This is one long side of an open-topped, heated washing tank, 2800 mm long inside and 1623 mm deep. Heights count from the tank's floor, depths outward from the wet face.

- It stands on the floor sheet. The end walls butt against its wet face; their outer faces are 2806 mm apart.
- Outside, four belts of tube, 50 mm high and 100 mm deep, hold it at heights of 290, 590, 1020 and 1595 mm (centres).
- Lids rest on its top edge, level with the brim, and reach 60 mm outward. Beyond them a rim 2 mm thick stands at 68 to 70 mm and is welded down.
- The end walls have ledges 44 mm wide that stop 9 mm outside this wall's wet face. Where they pass that face, they begin only 9 mm outside the end walls' own wet faces. The corners between the ledges must be closed.
- Water to the brim, 70 °C, alkaline. Crane loads pass over the edge.
- 12 a year.

One sheet of stainless 304, 3 mm thick, makes both wall and ledge. It is laser cut and folded once, so the top edge that loads pass over is a smooth bend and not a weld.

The thickness follows from the belts. The worst strip lies between 615 and 995 mm, where the water presses 9.9 to 6.2 kPa. Fixed at both belts, it sees about 67 MPa at its lower edge.

The ledge is 76 mm wide: 60 for the lids, a gap, the rim at 68 to 70, and 6 mm outside it for the weld. Its underside, at 1620 mm, lies on the top belt, which carries the lids' weight.

The wall is 2806 mm long and so covers the end walls' edges. The ledge is longer, 2888 mm. Its ears start 9 mm out from the wet face, where the end walls' ledges stop. Alone they would leave a hole beside the bends in each corner, 6 mm along the wall and 9 mm outward, and water at the brim would run out through it. So each ear has a flat tongue of 6 x 9 mm that fills the hole. A laser slit parts the tongue from the bend, so that it stays level with the ledge when the sheet is folded. The bend's round leaves a gap of up to 0.8 mm under the tongue's edge. The weld that joins the walls closes it and runs on along the tongue's edges, flush and through the full 3 mm.

The model, in OpenSCAD:

```openscad
// Tank front wall.

$fn = 96;

TANK_L = 2800;
TANK_H = 1623;
TANK_SHEET = 3;
WALL_X = TANK_L / 2 + TANK_SHEET;
LEDGE = 76;
END_LEDGE = 44;

function arc(centre, r, start, end, steps = $fn / 4) =
    [for (i = [0 : steps])
        let (a = start + (end - start) * i / steps)
        centre + r * [cos(a), sin(a)]];

// Section of the folded sheet: the inside radius is one thickness.
module folded(height, ledge, sheet) {
    bend = [-2 * sheet, height - 2 * sheet];
    polygon(concat(
        [[0, 0]],
        arc(bend, 2 * sheet, 0, 90),
        [[-ledge, height], [-ledge, height - sheet]],
        arc(bend, sheet, 90, 0),
        [[-sheet, 0]]
    ));
}

// A wall along x with its wet face at y = 0 and its lip folded out toward -y; the lip's ears and their tongues close the corners.
module tank_wall(length, lip_length, ledge) {
    rotate([90, 0, 90])
        linear_extrude(height = length, center = true)
            folded(TANK_H, ledge, TANK_SHEET);
    translate([-lip_length / 2, -ledge, TANK_H - TANK_SHEET])
        cube([lip_length, ledge - 3 * TANK_SHEET, TANK_SHEET]);
    // The tongues stay flat beside the bend and reach in to the end walls.
    for (side = [-1, 1])
        translate([side * (length / 2 + TANK_SHEET) - TANK_SHEET, -ledge, TANK_H - TANK_SHEET])
            cube([2 * TANK_SHEET, ledge, TANK_SHEET]);
}

tank_wall(2 * WALL_X, TANK_L + 2 * END_LEDGE, LEDGE);
```
